Air leaves a robot vacuum's dust filter through an upright window and has to reach a fan that lies flat behind it. From the robot's centre, with z over the floor, the window is 66 × 34 mm, at x −84 to −18 and z 30 to 64. It faces backward, and a foam gasket glued to this part at y 70 bears against it. The fan's inlet is 32 mm across and looks down at (−58, 115), z 34, with a foam ring squeezed to 2 mm under it. The chassis floor at z 19.5 may serve as a wall, through a gasket squeezed to 1.4 mm. A deck above leaves room up to z 71. The part sees up to 4 kPa of suction and fine dust. The chassis offers holes for 2.2 mm screws at (−90, 100) and (−26, 128), in 5 mm bosses whose tops stand at z 20.9, level with the squeezed gasket. We build 100,000 a year.

A closed duct would need two halves and a seam. Leaving its bottom open to the chassis floor makes it one ABS moulding, drawn straight up, with a single slide for the filter window.

- **Upright box:** 78 mm wide and 10 deep, with its top at z 69. Its inner section is 74.8 × 6.8 = 509 mm².
- **Flat tunnel:** 52 mm wide under the fan, with its top at z 32 to meet the foam ring. Inside it is 48.8 × 10.9 = 532 mm², so the air keeps about the same speed round the bend.
- **Walls:** 1.6 mm. At 4 kPa the tunnel's roof carries about 52 × 67 mm² × 0.004 N/mm² = 14 N, which is little for that span.
- **Edges:** 1 mm radii inside and out.
- **Feet:** two 2 mm lugs at the given screws, level with the rim, pull it down on the floor gasket.

CAD program (build123d, mm):

```python
"""Fan duct."""

import math
from build123d import *

DRAFT = 0.6
WALL = 2
CORNER = WALL / 2  # radius of the inside corners of mouldings
SQUEEZED = 1.4
CLEAR_S = 2.4
FLOOR = 19.5
FILTER = (-84, -18, 30, 64, 3)  # in x and z
FAN = (-58, 115)
FAN_Z = 34
DUCT_Y, DUCT_X, DUCT_SCREWS = 70, (-90, -12), [(-90, 100), (-26, 128)]
BACK = Plane(origin=(0, 0, 0), x_dir=(1, 0, 0), z_dir=(0, -1, 0))  # sketches in (x, z), levels in -y


def polar(r, angle, about=(0, 0)):
    return about[0] + r * math.cos(math.radians(angle)), about[1] + r * math.sin(math.radians(angle))


def oblong(x0, x1, y0, y1, r=0, grow=0):
    w, h = abs(x1 - x0) + 2 * grow, abs(y1 - y0) + 2 * grow
    with BuildSketch() as sketch, Locations(((x0 + x1) / 2, (y0 + y1) / 2)):
        RectangleRounded(w, h, r + grow) if r and r + grow > 0 else Rectangle(w, h)
    return sketch.face()


def disc(d, at=(0, 0)):
    with BuildSketch() as sketch, Locations(tuple(at[:2])):
        Circle(d / 2)
    return sketch.face()


def discs(d, points):
    return [disc(d, p) for p in points]


def hull(*circles, grow=0):
    """A band drawn round circles (x, y, r), which are listed anticlockwise."""
    ring = [(x, y, r + grow) for x, y, r in circles]
    ways = [math.degrees(math.atan2(b[1] - a[1], b[0] - a[0]) - math.acos((a[2] - b[2]) / math.dist(a[:2], b[:2]))) for a, b in zip(ring, ring[1:] + ring[:1])]
    with BuildSketch() as sketch:
        with BuildLine():
            for k, (a, b) in enumerate(zip(ring, ring[1:] + ring[:1])):
                CenterArc(a[:2], a[2], ways[k - 1], (ways[k] - ways[k - 1]) % 360)
                Line(polar(a[2], ways[k], a), polar(b[2], ways[k], b))
        make_face()
    return sketch.face()


def slot(a, b, width):
    return hull((*a, width / 2), (*b, width / 2))


def prisms(sketches, start, end, draft=DRAFT, on=Plane.XY):
    """Sketches extruded from one level to another, narrowing by the draft as they go."""
    base, way = on.offset(start), on.z_dir * math.copysign(1, end - start)
    solids = [Solid.extrude(base * s, way * abs(end - start)) for s in (sketches if isinstance(sketches, list) else [sketches])]
    if not draft:
        return solids
    return [s.draft([f for f in s.faces() if abs(f.normal_at().dot(way)) < 0.5], Plane(base.origin, z_dir=way), draft) for s in solids]


def pad(*sizes, **more):
    add(prisms(*sizes, **more))


def pocket(*sizes, **more):
    cut(prisms(*sizes, **more))


def edges_at(shape, z):
    return shape.edges().filter_by(lambda e: all(abs(p.Z - z) < 1e-3 for p in e.positions((0, 0.3, 1))))


def cut(solids):
    add(solids, mode=Mode.SUBTRACT)


def side_cored(cores):
    """What the mould's slides take out; cores maps each slide's pull to its steel."""
    cut([solid for solids in cores.values() for solid in solids])


FAN_DUCT = [(*DUCT_X, DUCT_Y, DUCT_Y + 10), (FAN[0] - 26, FAN[0] + 26, DUCT_Y + 3, FAN[1] + 25, 10)]


def fan_duct_body(inset):
    with BuildPart() as body:
        for plan, top in zip(FAN_DUCT, (69, FAN_Z - 2)):
            pad(oblong(*plan, grow=-inset), FLOOR + SQUEEZED, top - inset)
        fillet(body.edges() - edges_at(body, FLOOR + SQUEEZED), CORNER)
    return body.part


def fan_duct_cores():
    return {"-Y": prisms(oblong(*FILTER), -DUCT_Y - 3.5, 0, 0, BACK)}


cored = True

with BuildPart() as duct:
    add(fan_duct_body(0))
    pad([slot(p, (FAN[0], p[1]), 8) for p in DUCT_SCREWS], FLOOR + SQUEEZED, FLOOR + SQUEEZED + WALL, 0)
    cut(fan_duct_body(1.6))
    pocket([disc(32, FAN)] + discs(CLEAR_S, DUCT_SCREWS), FLOOR, FAN_Z, 0)
    if cored:
        side_cored(fan_duct_cores())

result = duct.part
```
